Four hoses for diluent, lysing reagent, cleaner and waste leave a blood analyser through a flat duct, and this part holds their bulkhead connectors at the duct's mouth so that it can be drawn out backward with the hoses attached. From the duct's centre, the mouth measures 80 x 20 mm outside and 76 x 16 mm inside in a flat rear panel; a socket nut begins 66 mm to one side. The connectors have M6 threads 6.5 mm long, with hexagons and 3 mm nuts 10 mm across flats, and a user may pull on a hose with 50 N. Salt solution, blood and bleach may drip on it. Production is 300 a year.

Salt and bleach on a bare outside face call for stainless steel. A flat 304 plate, laser-cut and tumbled, needs no coating that a spanner could chip.

The four 6.2 mm holes stand in a row at 18 mm pitch. Hexagons are 11.5 mm over corners, so 6.5 mm stays free between them, and the nuts behind pass through the 16 mm mouth.

At 110 x 32 mm the plate overlaps the duct by 15 mm at the ends and 6 mm above and below. Two screws, 48 mm from the centre, lie outside the duct and are reached from behind the machine.

A 50 N pull at an inner port bends the plate between its screws: 29.7 N x 39 mm over a net section of 25.8 x 2² / 6 gives about 67 MPa, low for this steel. Thickness is 2 mm, which with the 3 mm nut fits the connector's thread.

The model, in build123d:

```python
"""Port plate. The hoses are pushed onto its ports outside the cabinet.

x runs forward into the cabinet, y to the left as seen from behind, z up.
The duct's centre lies at y = 40, z = 42, and the rear panel's outer face at x = 1.5.
"""

from build123d import *

COVER_T = 1.5
T = 2  # sheet
DUCT = (40, 42)
REAR_PORTS = [(DUCT[0] + y, DUCT[1]) for y in (-9, -27, 9, 27)]  # diluent, lyse, cleaner, waste
PORT_PLATE, PORT_PLATE_SCREWS = (110, 32), [(DUCT[0] + y, DUCT[1]) for y in (-48, 48)]  # draws out backward with its hoses
CUT = Mode.SUBTRACT
X, Y, Z = Vector(1, 0, 0), Vector(0, 1, 0), Vector(0, 0, 1)
ALONG = {"x": X, "y": Y, "z": Z}


def across(axis, at):
    """The sketch plane across an axis. Its coordinates are (y, z), (x, z) or (x, y)."""
    return {"x": Plane.YZ.offset(at), "y": Plane.XZ.offset(-at), "z": Plane.XY.offset(at)}[axis]


def rounds(axis, start, end, d, centres=((0, 0),), mode=Mode.ADD):
    with BuildSketch(across(axis, start)) as sketch:
        with Locations(*centres):
            Circle(d / 2)
    extrude(sketch.sketch, amount=end - start, dir=ALONG[axis], mode=mode)


def holes(axis, start, end, d, centres=((0, 0),)):
    rounds(axis, start, end, d, centres, CUT)


def pads(axis, start, end, size, centres=((0, 0),), radius=0, mode=Mode.ADD):
    with BuildSketch(across(axis, start)) as sketch:
        with Locations(*centres):
            RectangleRounded(*size, radius) if radius else Rectangle(*size)
    extrude(sketch.sketch, amount=end - start, dir=ALONG[axis], mode=mode)


with BuildPart() as plate:
    pads("x", COVER_T - T, COVER_T, PORT_PLATE, [DUCT], 3)
    holes("x", COVER_T - T, COVER_T, 6.2, REAR_PORTS)
    holes("x", COVER_T - T, COVER_T, 4.5, PORT_PLATE_SCREWS)

result = plate.part
```
